One cap is to close every bearing seat where the lengthwise drive line enters or leaves a gearbox on the carrier: eight per machine, 1600 a year.

Datum is the housing's face. The bore is 47 mm, with four M6 threads on a 60 mm circle. A bearing's outer ring, with a 0.5 mm shim of 37 mm bore on it, sits 4 mm deep, and the cap must hold it there. Worst thrust is 10.8 kN: a gearbox wheel of 72 mm pitch radius at 775 N m.

The cap carries a lip seal, 35 mm outside and 7 mm wide, for a shaft of 17 or 25 mm. It also seals the bore with an O-ring, 44 x 1.5 mm. Outside, at the four wheel gearboxes only, a fixed guard tube of 37 mm bore has to be centred on the cap, starting 11.5 mm from the datum. A universal joint turns from 23 mm outward. Oil or grease inside, mud and hosing outside.

Everything that must run true here is round, so the cap is turned from 6061 bar, with spigot and seal seat finished in one chucking. The shaft's seal is then concentric with the bearing.

The flange is 74 mm across and 7 mm thick, with four 6.6 mm holes. The spigot is 46.95 mm and reaches 4 mm in, where it presses on the shim outside a 40 mm relief. Its thinnest ring is under the O-ring groove, about 300 mm², so 10.8 kN gives 36 MPa. Each screw takes 2.7 kN.

The groove is 2 mm wide and 1.2 mm deep, which squeezes the cord by about 20%. The 35 mm seat is 7 mm deep, and behind it a 28 mm bore clears both shafts. A nose, 36.6 mm across, centres the guard and ends 21 mm from the housing, 2 mm short of the joint. Spigot, seal seat, the flange's face toward the housing and the seats of the four screw heads are masked when the cap is powder coated. A coat on that face would creep under the screws and let the cap move in on the shimmed bearing; under the heads it would creep too, and slacken the screws.

The part in CadQuery (millimetres):

```python
"""Seal cap. Holds a bearing's outer ring and a lip seal; at a wheel its nose carries the guard tube."""

import math
import cadquery as cq

BOTH = (1, -1)
CLEAR = {3: 3.4, 4: 4.5, 5: 5.5, 6: 6.6, 8: 9, 10: 11}
WORM_BEARING_OUTSIDE = 47
WORM_SEAL_OUTSIDE, WORM_SEAL_WIDTH = 35, 7
LEAD_IN = 0.5
CAP_D, CAP_T, CAP_SPIGOT, CAP_NOSE, CAP_BOLT_R = 74, 7, 4, 14, 30
CAP_BOLTS = [(a * CAP_BOLT_R / math.sqrt(2), b * CAP_BOLT_R / math.sqrt(2)) for a in BOTH for b in BOTH]
SEAL_DEPTH = 1.5  # of a cap's seal behind the spigot's end
CAP_GROOVE = (-2.7, 2, 1.2)
GUARD_D = 40
GUARD_WALL = 1.5


def turned(profile):
    """A round piece about Z from its outline of (radius, z)."""
    return cq.Workplane("XZ").polyline(profile).close().revolve(360, (0, 0), (0, 1))


def ring_groove(radius, groove):
    """What a groove (start, width, depth) takes out of a round face."""
    start, width, depth = groove
    return turned([(radius - depth, start), (radius + 1, start), (radius + 1, start + width), (radius - depth, start + width)])


def step_up(radius, z, lead=LEAD_IN):
    """The chamfered start of a seat, on a shaft's outline that runs toward +Z."""
    return [(radius - lead, z), (radius, z + lead)]


def step_down(radius, z, lead=LEAD_IN):
    return [(radius, z - lead), (radius - lead, z)]


CAP_R, CAP_RELIEF_R, CAP_NOSE_R = WORM_BEARING_OUTSIDE / 2 - 0.025, 20, GUARD_D / 2 - GUARD_WALL - 0.2
CAP_INSIDE = [(CAP_RELIEF_R, SEAL_DEPTH - CAP_SPIGOT), (CAP_RELIEF_R, -CAP_SPIGOT), *step_up(CAP_R, -CAP_SPIGOT), (CAP_R, 0), (CAP_D / 2, 0), (CAP_D / 2, CAP_T)]
SEAL_SEAT_Z = SEAL_DEPTH - CAP_SPIGOT + WORM_SEAL_WIDTH
SEAL_CAP_PROFILE = [(14, SEAL_SEAT_Z), (WORM_SEAL_OUTSIDE / 2, SEAL_SEAT_Z),
                    (WORM_SEAL_OUTSIDE / 2, SEAL_DEPTH - CAP_SPIGOT + 0.5), (WORM_SEAL_OUTSIDE / 2 + 0.5, SEAL_DEPTH - CAP_SPIGOT),
                    *CAP_INSIDE, (CAP_NOSE_R, CAP_T), *step_down(CAP_NOSE_R, CAP_T + CAP_NOSE, 1), (14, CAP_T + CAP_NOSE)]

groove = ring_groove(CAP_R, CAP_GROOVE)
bolt_holes = cq.Workplane("XY").pushPoints(CAP_BOLTS).circle(CLEAR[6] / 2).extrude(CAP_T + 1, both=True)
cap = turned(SEAL_CAP_PROFILE).cut(groove).cut(bolt_holes)

result = cap
```
